- Carries a rotor motor and one landing leg of a quadcopter of about 250 g; every gram counts.
- Datum: centre of the motor's foot; z up the rotor axis, x outward.
- Motor: foot 15.6 mm across, 2.4 thick, three M1.6 threads at 4.6 mm radius (38°, 158°, 278°). Its bell, 17 mm across, spins from z = 3.8 up. It needs cooling air from below.
- Inner end: a hollow oval spigot, 14.1 x 7.9 and 5 long, enters at x = -72.2, z = 3.4.
- Leg: ends at (11.3, -0.9, -30.5), where a separate foot cap plugs in with 4.1 x 7.7 mm. An antenna strip 5 x 0.6 mm stands 27 mm up inside.
- A three-core lead (1.75 mm) runs to the motor, a coaxial one (0.8 mm) to the antenna.
- Loads: 7.5 N up the leg in a hard landing; 1.6 N of thrust.
- Outdoor use. 60,000 a year. If it is moulded, the shop's presses fill no less than 0.8 mm.

Weight and the leads both ask for a hollow arm, so I mould it in PA6-GF30 over a long core that leaves by the inner end. The tube is 15.8 x 9.6 mm there with a 0.8 mm wall, the least that fills. The bore tapers a little faster than the outside, which frees the core.

From x = -19.5 the core narrows with the arm, and it runs on to the cup's wall. A straight bore that ended at x = -16 would have a roof of 0.6 mm there, 0.2 mm less than fills, and would leave the arm solid from there to the cup, 9 falling to 6 mm thick, which would sink or leave voids. Round most of the core's end there is now about 1 to 2 mm of plastic. In the corners beside the cup about 3 mm remains, because the core must still draw out in a straight line, and a faint sink mark may show there. The leads pass through the cup's wall by a way of 3.4 x 2 mm.

7.5 N at the foot, about 84 mm from the joint, gives 630 N mm. With a second moment of about 390 mm⁴ the stress is 8 MPa, so the wall is set by filling and not by strength.

The motor sits in a cup 18.8 mm across. Its floor leaves 1.8 mm under each screw head, so an M1.6 x 4 screw gets 2.2 mm of thread. Three vents lie between the screws, and a groove takes the antenna's lead round the motor. The groove is 1.55 mm deep where the leads come in. At that depth it would come within 0.3 mm of the head's recess at 278° and 0.6 mm of the one at 158°, so beside both screws it is only 1 mm deep, which leaves at least 0.8 mm and still takes the lead.

The leg is hollow too, with walls from 0.85 mm at the foot to about 1.6 mm at the top, where the bending is greatest.

CAD program (build123d, mm):

```python
"""Left front arm. The origin is at the cup's rim, 3.4 above the motor's foot."""

import math
from bisect import bisect
from functools import cache
from itertools import accumulate
from build123d import *

FRONT_SEAM, REAR_SEAM = (42.4, 21.9, 17.9), (46.8, 110.4, 26.9)  # where each arm meets its root
FRONT_MOTOR, FRONT_CANT = (110.5, -1.1, 11.5), (10, 2)  # top of the motor's cup; lean forward and outward
REAR_MOTOR, REAR_CANT = (81.9, 145.6, 35.4), (12, 14)
FRONT_TUBE = (7.9, 4.8, 2.6, 0.24, 4.7, -2.4)  # half width, half height, fullness, rise of the leading edge; where it points: under the cup's rim, and aside
REAR_TUBE = (5.4, 4.4, 3, 0, 4.8, -1.7)
ARM_WALL = 0.8
ARM_TAPER = 0.006
FRONT_END = [(-14.5, 7.55, 0.3, -8.3, -3.6, 2.7, 0.17, -1.9), (-11, 7.5, -0.1, -6.2, -2.6, 3.2, 0.06, -1.85), (-6, 7.5, -0.3, -5.9, -1.8, 4, 0, -1.75),
             (0, 7.4, -0.3, -5.9, -1.6, 4, 0, -1.6), (6, 6.5, -0.3, -5.9, -1.6, 4, 0, -1.4), (10, 5.4, -0.4, -6.8, -1.6, 4, 0, -1.1), (12.5, 4.8, -0.7, -8.5, -1.6, 4, 0, -1)]
# the front core's outer end, in the same words: where it leaves the tube's taper, and sections that each draw out through the one before
CORE_BEND = -19.5
FRONT_CORE = [(-14.5, 6.3, -0.81, -6.86, -3.76, 2.6, 0.16, -1.92), (-11, 5.85, -1.34, -4.84, -3.69, 2.6, 0.12, -2.18), (-7, 5.4, -1.95, -4.85, -3.55, 2.6, 0.07, -2.57)]
REAR_END = [(-14, 5.2, -2.2, -10.6, -6.2, 3, 0, -1.2), (-10.5, 5.6, -1.3, -8.4, -4.4, 3.2, 0, -1.2), (-7.5, 6.4, -0.6, -6, -2.4, 3.5, 0, -1), (-4, 6.8, -0.4, -5.7, -1.6, 4, 0, -0.6)]
CUP_D, CUP_H, CUP_DEEP, CUP_WIDEST, LEAD_WAY = 18.8, 6.1, 3.4, -1.6, (-4.9, -2.9)
LEG_AT = (13.5, -1)
LEG_SECTION = (6.8, 10.4)
LEG_SEAM = 34
LAMP_X = 11
BELL_D = 17
MOTOR_BASE = (15.6, 2.4)
MOTOR_SCREW_R, MOTOR_SCREWS, MOTOR_TURN, MOTOR_SEAT = 4.6, (0, 120, 240), 38, 1.8
CLEAR = 1.8
HEAD_ROOM = 3.2


def tan(angle):
    return math.tan(math.radians(angle))


def polar(radius, angle):
    return radius * math.cos(math.radians(angle)), radius * math.sin(math.radians(angle))


def box(x0, x1, y0, y1, r=0.0):
    """Corners of a rectangle, rounded by r."""
    return [(x0, y0, r), (x1, y0, r), (x1, y1, r), (x0, y1, r)]


def pad(width, length, r=0.0, x=0.0, y=0.0):
    return box(x - width / 2, x + width / 2, y - length / 2, y + length / 2, r)


def outline(corners, z=0.0, inset=0.0):
    """A closed wire through corners (x, y, radius), moved inward by inset."""
    spots = [Vector(c[0], c[1], z) for c in corners]
    turn = math.copysign(1, sum(a.cross(b).Z for a, b in zip(spots, spots[1:] + spots[:1])))
    runs = []
    for k, (spot, corner) in enumerate(zip(spots, corners)):
        come, go = (spot - spots[k - 1]).normalized(), (spots[(k + 1) % len(spots)] - spot).normalized()
        left = Vector(0, 0, turn).cross(come + go) / (1 + come.dot(go))
        spot, bend = spot + left * inset, math.copysign(1, come.cross(go).Z * turn)
        radius = max(corner[2] - bend * inset, 0.1) if len(corner) > 2 and corner[2] else 0
        reach = radius * math.sqrt(max(left.length**2 - 1, 0))
        runs.append((spot - come * reach, spot + left.normalized() * bend * radius * (left.length - 1), spot + go * reach))
    edges = []
    for (a, m, b), (c, _, _) in zip(runs, runs[1:] + runs[:1]):
        edges += [Edge.make_three_point_arc(a, m, b)] if (b - a).length > 1e-6 else []
        edges += [Edge.make_line(b, c)] if (c - b).length > 1e-6 else []
    return Wire(edges)


def stepped(corners, levels, at=Plane.XY, ruled=True):
    """A solid through one outline at levels (z, inset)."""
    return at.location * Solid.make_loft([outline(corners, z, inset) for z, inset in levels], ruled)


def prism(corners, z0, z1, draft=0.0, at=Plane.XY, inset=0.0):
    """An outline drawn from z0 to z1; it narrows on the way by the draft angle."""
    if not draft:
        return at.location * Solid.extrude(Face(outline(corners, z0, inset)), (0, 0, z1 - z0))
    return stepped(corners, [(z0, inset), (z1, inset + abs(z1 - z0) * tan(draft))], at)


def turned(profile, x=0.0, y=0.0, at=Plane.XY, arc=360):
    """A profile of corners (r, z, radius) revolved about the upright through x, y."""
    return at.location * Pos(x, y) * Solid.revolve(Rot(90, 0, 0) * Face(outline(profile)), arc, Axis.Z)


def pin(d, z0, z1, x=0.0, y=0.0, draft=0.0, at=Plane.XY):
    """A round of diameter d at z0, which narrows toward z1 by the draft angle."""
    return turned([(0, z0), (d / 2, z0), (d / 2 - abs(z1 - z0) * tan(draft), z1), (0, z1)], x, y, at)


def sector(r0, r1, a0, a1, z0, z1, at=Plane.XY):
    return at.location * Rot(0, 0, a0) * turned(box(r0, r1, z0, z1), arc=a1 - a0)


def cut(*shapes):
    add(shapes, mode=Mode.SUBTRACT, clean=False)


def join(*shapes):
    add(shapes, clean=False)


def between(rows, t):
    """The row at t, on curves that pass through the given rows and never overshoot them."""
    rates = [[(v - u) / (b[0] - a[0]) for u, v in zip(a, b)] for a, b in zip(rows, rows[1:])]
    slopes = [rates[0], *([2 * p * q / (p + q) if p * q > 0 else 0 for p, q in zip(a, b)] for a, b in zip(rates, rates[1:])), rates[-1]]
    k = min(max(bisect([row[0] for row in rows], t) - 1, 0), len(rows) - 2)
    h = rows[k + 1][0] - rows[k][0]
    s = (t - rows[k][0]) / h
    return [(1 + 2 * s) * (1 - s) ** 2 * a + s * (1 - s) ** 2 * h * p + s * s * (3 - 2 * s) * b + s * s * (s - 1) * h * q
            for a, b, p, q in zip(rows[k], rows[k + 1], slopes[k], slopes[k + 1])]


def stations(rows, parts):
    """The rows, with more laid in between them."""
    return [between(rows, a[0] + (b[0] - a[0]) * k / parts) for a, b in zip(rows, rows[1:]) for k in range(parts)] + [list(rows[-1])]


def spaced(line, count):
    """count + 1 points at even steps along a run of points."""
    run = [0, *accumulate((b - a).length for a, b in zip(line, line[1:]))]
    spots = [(bisect(run, s := run[-1] * k / count) - 1, s) for k in range(1, count)]
    return [line[0], *(line[i] + (line[i + 1] - line[i]) * ((s - run[i]) / (run[i + 1] - run[i])) for i, s in spots), line[-1]]


def ring(a, b, n, count=24):
    """Points round an oval of half-axes a and b; n is 2 for an ellipse and more for a fuller shape."""
    fine = [Vector(*(size * math.copysign(abs(v) ** (2 / n), v) for size, v in zip((a, b), polar(1, k / 2)))) for k in range(721)]
    return spaced(fine, count)[:-1]


def skin(grid, inset=0.0, closed=True):
    """A smooth solid through sections of points, or the one that lies inset inside it. Open sections are shut by a line."""
    middle, moved = sum(grid[len(grid) // 2], Vector()) / len(grid[0]), []
    for i, row in enumerate(grid):
        before, after, last = grid[max(i - 1, 0)], grid[min(i + 1, len(grid) - 1)], len(row) - 1
        ways = [row[(j + 1) % len(row)] - row[j - 1] if closed else row[min(j + 1, last)] - row[max(j - 1, 0)] for j in range(len(row))]
        moved.append([way.cross(b - a).normalized() for way, a, b in zip(ways, before, after)])
    inward = math.copysign(inset, sum(n.dot(middle - p) for n, p in zip(moved[len(grid) // 2], grid[len(grid) // 2]))) * math.copysign(1, inset)
    wires = []
    for i, (row, normals) in enumerate(zip(grid, moved)):
        if i in (0, len(grid) - 1):
            face = (row[len(row) // 3] - row[0]).cross(row[2 * len(row) // 3] - row[0]).normalized()
            normals = [n - face * n.dot(face) for n in normals]
        points = [p + n * inward for p, n in zip(row, normals)]
        curve = Edge.make_spline(points, periodic=closed, parameters=list(range(len(points) + closed)))
        wires.append(Wire([curve] if closed else [curve, Edge.make_line(points[-1], points[0])]))
    return Solid.make_loft(wires)


def motor_frame(at, cant, seam):
    """z is the rotor's axis and x runs outward along the arm."""
    up, out = Vector(tan(cant[1]), -tan(cant[0]), 1).normalized(), Vector(at) - Vector(seam)
    return Plane(at, out - up * out.dot(up), up)


FRONT_ARM_AT = motor_frame(FRONT_MOTOR, FRONT_CANT, FRONT_SEAM)
REAR_ARM_AT = motor_frame(REAR_MOTOR, REAR_CANT, REAR_SEAM)


def oval(x, half, top, bottom, mid, n, rise, y=0.0):
    """A section across an arm; its widest line lies at mid and rises toward the leading edge."""
    return [Vector(x, y + p.X, mid + p.Y * ((top - mid) if p.Y > 0 else (mid - bottom)) / ((top - bottom) / 2) - rise * p.X) for p in ring(half, (top - bottom) / 2, n)]


def tube_row(front, run, inset=0.0, taper=ARM_TAPER):
    """The tube's section at run from its seam, in the frame of its motor."""
    half, high, n, rise, drop, aside = FRONT_TUBE if front else REAR_TUBE
    seam = FRONT_ARM_AT.to_local_coords(Vector(FRONT_SEAM)) if front else REAR_ARM_AT.to_local_coords(Vector(REAR_SEAM))
    x, less = seam.X + run, inset + taper * run
    mid = -drop + (seam.Z + drop) * x / seam.X
    return x, half - less, mid + high - less, mid - high + less, mid, n, rise, aside * (1 - x / seam.X)


def tube(front, run0, run1, inset, taper=0.009, end=()):
    """A length of the tube's bore, or of the spigot that goes into it; the sections in end carry it on."""
    rows = [*(tube_row(front, run, inset, taper) for run in (run0, run1)), *end]
    return Solid.make_loft([Wire([Edge.make_spline(oval(*row), periodic=True, parameters=list(range(25)))]) for row in rows], True)


def tube_way(front):
    a, b = tube_row(front, 0), tube_row(front, 1)
    return Vector(1, b[7] - a[7], b[4] - a[4]).normalized()


def along_tube(front, at):
    """A frame at a point, whose z runs outward along the tube and whose y is up."""
    return Plane(at, Vector(0, 0, 1).cross(tube_way(front)), tube_way(front))


def arm_rows(front):
    end = FRONT_END if front else REAR_END
    length = end[0][0] - 5 - tube_row(front, 0)[0]
    return stations([tube_row(front, length * k) for k in (0, 0.25, 0.5, 0.72, 0.88, 1)] + end, 2)


def arm_bore(front, grow=0.0):
    """The tube's hollow, and the way from it into the motor's cup."""
    x0, end = tube_row(front, 0)[0], (FRONT_END if front else REAR_END)[0][0] - 1.5
    bend, more = (CORE_BEND, FRONT_CORE) if front else (end, [])
    more = [(x + grow, half + grow, top + grow, low - grow, *rest) for x, half, top, low, *rest in more]
    return [tube(front, -1, bend - x0 + grow, ARM_WALL - grow, end=more), prism(box(-1.7, 1.7, *LEAD_WAY, 0.5), end + 6, 1.6, 0.5, along_tube(front, (-8, -1.2, 0)), -grow / 4)]


def tip_frame(front, hand=1):
    """The frame of the leg or the light, which stands square to the tube."""
    (x, y), out = LEG_AT if front else (LAMP_X, 0), tube_way(front)
    out = Vector(out.X, hand * out.Y, out.Z)
    return Plane((x, hand * y, 0), out, Vector(0, 0, 1) - out * out.Z)


def motor_cup():
    return turned([(0, -CUP_H), (CUP_D / 2 - 0.65, -CUP_H, 0.6), (CUP_D / 2, CUP_WIDEST), (CUP_D / 2 - 0.22, 0, 0.2), (0, 0)])


def lead_slot(front, grow=0.0):
    at = Plane((3.5, 0, 0), tip_frame(front).x_dir, tip_frame(front).z_dir)
    return at.location * Pos(-3.5, 0) * Rot(0, 0, 30) * prism(box(0.5, 10.4 if front else 8.6, -7.6, -6.4), LEAD_WAY[0] + 0.1 - grow, 2, -0.5, inset=-grow)


def cup_hollows(front):
    """The motor's seat, the screws' holes, the vents between them, and a groove for leads that runs on to the tip."""
    holes = [pin(MOTOR_BASE[0] + 0.1, -CUP_DEEP, 3, draft=-4.5 if front else -7.6), pin(BELL_D + 0.8, 0.05, 4), pin(3, -CUP_H - 1, 0)]
    # the groove is 1 deep beside the screws' heads, and deeper between them, where the leads come in
    holes += [sector(6.3, 7.7, 172, 306, -CUP_DEEP - 1, 1), sector(6.3, 7.7, 176, 260, LEAD_WAY[0] - 0.05, 1), lead_slot(front)]
    for angle in MOTOR_SCREWS:
        spot = polar(MOTOR_SCREW_R, angle + MOTOR_TURN)
        holes += [pin(CLEAR, -CUP_H - 1, 0, *spot), pin(HEAD_ROOM, -CUP_H - 1, -CUP_DEEP - MOTOR_SEAT, *spot)]
        holes += [Rot(0, 0, angle + MOTOR_TURN + 60) * prism(pad(1.8, 2.2, 0.4, x=4), -CUP_H - 1, 0)]
    return holes


@cache
def make_left_front_arm():
    """A hollow wing with the motor's cup and the leg that holds an antenna."""
    at, leg = tip_frame(True), pad(*LEG_SECTION, 2)
    core, lead_way = arm_bore(True)
    with BuildPart() as arm:
        join(skin([oval(*row) for row in arm_rows(True)]))
        cut(core)
        join(motor_cup())  # after the core, which so ends at the cup's wall
        join(stepped(leg, [(-0.4, 1.4), (-0.9, 0.45), (CUP_WIDEST, 0), (-LEG_SEAM, 0.45)], at), prism(pad(3, 6.4, 0.8, -2.6), -4, -21, 0.7, at))
        cut(lead_way, *cup_hollows(True), prism(leg, -LEG_SEAM - 1, -2, 0.5, at, 1.3))
    return arm.part


result = make_left_front_arm()
```
